Palm-side shell of a prosthetic hand, over the circuit board and the thumb's mechanism.

- Datum: centre of the wrist face. x to the fingers, y out of the palm, z toward the thumb.
- Wrist plate: 50 mm across, with a rim 46.2 mm across from x = 3 to 5.2 that the shell slips over.
- Back cover: they meet at y = 1.5. On the thumb's side the joint climbs to y = 8 between x = 14 and x = 26.
- Knuckle surround: begins at an arc of 150 mm radius about x = -73, z = 8.
- Frame: flat face at y = 6.5. M2 threads in the back cover, behind it, at (x, z) = (66.5, 12.5), (64.9, -19.9) and (15, -17.5).
- Thumb opening: rounded, through about (10, 15, 24), (34, -5, 35), (59, 10, 31), (33, 26, -1).
- Palm at most 85 mm wide.
- Fingertips press on it with about 20 N each. Opened for every repair.
- 250 a year, with no budget for a large mould.

No mould of this size is allowed, so the cover is sintered in dark grey PA12 and tumbled to a matt skin. That also frees the shape: a rounded palm, a stepped joint and the slanted thumb opening come out in one piece.

The wall is 1.5 mm. At the wrist the section is almost round, to slip over the plate's rim. Toward the fingers it widens and flattens.

Three posts, 6.4 mm across, reach down to the frame at y = 6.5, so that the screws clamp solid material and don't bend the shell. Each has a 2.4 mm hole through a 2 mm seat. A 4.2 mm counterbore leads in from the palm, and sinks an M2 cap head well below the surface that touches objects.

The same three screws pass through the frame into the back cover, so undoing them opens the hand.

The part in CadQuery (millimetres):

```python
"""Palm cover."""

import math
import cadquery as cq

FAN_CENTRE, KNUCKLE_Y = (-199, 9), -7
FINGERS = {"index": 2.5, "middle": -1, "ring": -4.5, "little": -8}
KNUCKLE_FOOT = 10.5
BRACKET_AT = (27, 14)
BRACKET_TURN = 10
SWING_HEIGHT = 10.5
SWING_TILT = 8
THUMB_PIVOT = (4, -15)
THUMB_OPEN = 69
THUMB_ROW = (22, -20.2, 0.3, 9.2, 2.8, 3.2, -10)
GAITER_CUFF = (18, 23.5)
CUFF_WALL = 1.2
GAITER_OPENING = [[(14, 8.5, 14), (34.5, -6, 31), (55, 7.5, 14), (34.5, 22, -3)], [(8.5, 16.5, 27), (34, -4.5, 37), (59, 10.5, 31.5), (30, 32, 2)]]  # inside and outside the covers
PALM_ROWS = [(3, -24.8, 24.8, -24.8, 24.8, 2, 2, 0, 0), (6, -24.8, 25.1, -25.6, 26.4, 2.05, 2.05, 0, 0), (10, -24.4, 25.6, -28, 29.6, 2.25, 2.2, -0.5, 0),
             (16, -24, 26, -32.5, 33, 2.7, 2.3, -2, 0), (25, -23.8, 26, -35.6, 35, 3.2, 2.4, -3, 0), (42, -24, 26, -38, 36, 3.5, 2.3, -4, 1),
             (56, -24, 22.5, -39.5, 35.6, 3.6, 2.4, -5, 3), (66, -23.6, 18.5, -40, 34.4, 3.7, 3, -5.5, 4.8), (74, -22.8, 14.2, -40, 32.6, 3.7, 3.7, -6, 5.5),
             (78.5, -22, 12.4, -39.6, 31.2, 3.8, 4.3, -6, 5.5), (81.5, -20.6, 11.3, -39, 29.8, 3.9, 4.8, -6, 5.5), (83.6, -17, 10.2, -38, 28.4, 4, 5.5, -6, 5.5)]
COVER_WALL = 1.5
COVER_SEAM = [(-5, 1.5), (14, 1.5), (26, 8), (95, 8)]
SEAM_RADIUS = 10
BAND_CENTRE = (-73, 8)
BAND_RADIUS = 150
FLOOR_Y = KNUCKLE_Y + KNUCKLE_FOOT
PALM_Y = FLOOR_Y + 3
PALM_POST, COVER_POST_RADIUS, REAR_COVER_SCREW = 6.4, 265.5, (15, -17.5)


def polar(radius, angle, about=(0, 0)):
    return about[0] + radius * math.cos(math.radians(angle)), about[1] + radius * math.sin(math.radians(angle))


FANS = list(FINGERS.values())
COVER_SCREWS = [polar(COVER_POST_RADIUS, (a + b) / 2, FAN_CENTRE) for a, b in (FANS[:2], FANS[2:])] + [REAR_COVER_SCREW]
ON_CHASSIS = cq.Location((BRACKET_AT[0], PALM_Y, BRACKET_AT[1]), (1, 0, 0), -90) * cq.Location((0, 0, 0), (0, 0, 1), BRACKET_TURN)
ON_BRACKET = cq.Location((0, 0, SWING_HEIGHT), (0, 1, 0), -SWING_TILT)
ON_CARRIER = cq.Location((*THUMB_PIVOT, 0), (0, 0, 1), -THUMB_OPEN)


def smooth(rows, steps, count):
    """Rows at even steps, on curves that pass through the given rows and never overshoot them."""
    rates = [[(v - u) / h for u, v in zip(a, b)] for a, b, h in zip(rows, rows[1:], steps)]
    slopes = [rates[0], *([2 * p * q / (p + q) if p * q > 0 else 0 for p, q in zip(a, b)] for a, b in zip(rates, rates[1:])), rates[-1]]
    out = []
    for i in range(count):
        s, k = i * sum(steps) / (count - 1), 0
        while k < len(steps) - 1 and s > steps[k]:
            s, k = s - steps[k], k + 1
        t, h = s / steps[k], steps[k]
        out.append([(1 + 2 * t) * (1 - t) ** 2 * a + t * (1 - t) ** 2 * h * p + t * t * (3 - 2 * t) * b + t * t * (t - 1) * h * q
                    for a, b, p, q in zip(rows[k], rows[k + 1], slopes[k], slopes[k + 1])])
    return out


def girth(x, y0, y1, z0, z1, back, front, mid, lean=0, count=24):
    """Points round a section across x; its fullness toward y0 and y1 is 2 for an ellipse and 6 for nearly a rectangle."""
    points = []
    for k in range(count):
        c, s = polar(1, 360 * k / count)
        n, high = (front, y1 - mid) if c > 0 else (back, mid - y0)
        reach = (abs(c) ** n + abs(s) ** n) ** (-1 / n)
        z = (z0 + z1) / 2 + (z1 - z0) / 2 * reach * s
        points.append(cq.Vector(x + z * math.tan(math.radians(lean)), mid + high * reach * c, z))
    return points


def closed_curve(points):
    return cq.Wire.assembleEdges([cq.Edge.makeSpline(points, periodic=True, parameters=list(range(len(points) + 1)))])


def lofted(rings, ruled=False):
    return cq.Workplane(obj=cq.Solid.makeLoft([closed_curve(ring) for ring in rings], ruled))


def sculpted(rows, inset=0, ends=(0, 0), count=20, points=24):
    """A smooth solid along x through rows as for girth(); inset shrinks it by a wall, and ends moves its end faces."""
    laid = []
    for k, row in enumerate(rows):
        a, b = rows[max(k - 1, 0)], rows[min(k + 1, len(rows) - 1)]
        sides = [row[i] + inset * min(math.hypot(1, (b[i] - a[i]) / (b[0] - a[0])), 1.3) * (1 if i % 2 else -1) for i in range(1, 5)]
        laid.append([row[0] + ends[0] * (k == 0) + ends[1] * (k == len(rows) - 1), *sides, *row[5:]])
    steps = [math.hypot(b[0] - a[0], max(abs(v - u) for u, v in zip(a[1:5], b[1:5]))) for a, b in zip(laid, laid[1:])]
    return lofted([girth(*row, count=points) for row in smooth(laid, steps, count)])


def thumb_girth(x, more):
    _, y0, y1, half, *fullness = THUMB_ROW
    return girth(x, y0 - more, y1 + more, -half - more, half + more, *fullness)


def hoop(sides, count=24):
    wrist, back, finger, palm = (cq.Vector(*p) for p in sides)
    return [((finger + wrist) * (c * c) + (palm + back) * (s * s) + (finger - wrist) * c + (palm - back) * s) * 0.5
            for c, s in (polar(1, 360 * k / count) for k in range(count))]


def cuff_hoop(x, more):
    frame = ON_CHASSIS * ON_BRACKET * ON_CARRIER
    return [cq.Vector(*(frame * cq.Location(p)).toTuple()[0]) for p in thumb_girth(x, more)]


def gaiter_opening():
    return lofted([hoop(sides) for sides in GAITER_OPENING] + [cuff_hoop(GAITER_CUFF[1], CUFF_WALL)], ruled=True)


def palm_skin(inset=0):
    return sculpted(PALM_ROWS, inset, (-0.5, -1) if inset > 0 else (0, 0), count=30, points=32)


def at_screws(diameter, start, end):
    """Round bars at the cover screws, between two heights along y."""
    return cq.Workplane("XZ", origin=(0, start, 0)).pushPoints(COVER_SCREWS).circle(diameter / 2).extrude(start - end)


def cover_room():
    """The inside of the covers, less their screw posts."""
    return palm_skin(COVER_WALL).cut(at_screws(PALM_POST, PALM_Y + 2, 30))


def behind_band():
    return cq.Workplane("XZ", origin=(0, -30, 0)).moveTo(*BAND_CENTRE).circle(BAND_RADIUS).extrude(-60)


def palm_shell():
    return palm_skin().cut(cover_room()).intersect(behind_band()).cut(gaiter_opening())


def palm_side():
    """All that lies beyond the covers' seam, which steps toward the palm under the gaiter."""
    (start, level), end = COVER_SEAM[0], COVER_SEAM[-1][0]
    stepped = (
        cq.Workplane("XY")
        .polyline([*COVER_SEAM, (end, 40), (start, 40)])
        .close()
        .extrude(50)
        .edges(cq.selectors.BoxSelector((13, 1, 24), (27, 9, 26)))
        .fillet(SEAM_RADIUS)
    )
    straight = cq.Workplane("XY", origin=(start, level, -50)).box(end - start, 40 - level, 50, centered=False)
    return stepped.union(straight)


result = (
    palm_shell()
    .intersect(palm_side())
    .union(at_screws(PALM_POST, PALM_Y, PALM_Y + 2))
    .cut(at_screws(2.4, PALM_Y, PALM_Y + 3))
    .cut(at_screws(4.2, PALM_Y + 2, PALM_Y + 27))
)
```
